The base of a floor-mounted robot is open underneath, and its cables lie loosely inside. Close the opening against dust and vermin, and keep the cables from hanging out while the robot is lifted.

- Opening: 312 mm across, in a round recess of 338 mm. The ledge between them lies 10 mm above the bed plate on which the robot stands.
- Eight M4 threads, evenly spaced, in the cast-iron ledge, on a 324 mm circle.
- Nothing may touch the bed plate.
- Load: a few kilograms of cable, during lifting only.
- Damp and dirt may collect below, where nobody looks after installation.
- One per robot, 300 robots a year.

Only a few kilograms of cable ever rest on this piece, so a flat disc will do. I cut it by laser from 2 mm sheet. Aluminium 5052 stands the damp bare, with no coating to be scratched in a place that is never inspected, and the disc weighs about half a kilogram. Only where it lies on the iron ledge would damp eat into it, so it is bedded there on flange sealant, which also keeps the dust out.

At 336 mm across it drops into the recess with 1 mm to spare all round and lies on 12 mm of ledge. The eight 4.5 mm holes run along the middle of that ledge, so the 7 mm screw heads are supported on both sides.

Sheet and heads together take 2 + 4 = 6 mm of the 10 mm below the ledge. The remaining 4 mm keeps everything off the bed plate.

CAD program (CadQuery, mm):

```python
"""Floor cover. Shuts the base's cable room.
z = 0 is the face that lies on the ledge; z points down, to the bed plate."""

import cadquery as cq

M4_CLEARANCE = 4.5
FLOOR_COVER = 336
FLOOR_OPENING = 312
SHEET = 2

result = (
    cq.Workplane("XY")
    .circle(FLOOR_COVER / 2)
    .polarArray((FLOOR_COVER + FLOOR_OPENING) / 4, 22.5, 360, 8)
    .circle(M4_CLEARANCE / 2)
    .extrude(SHEET)
)
```
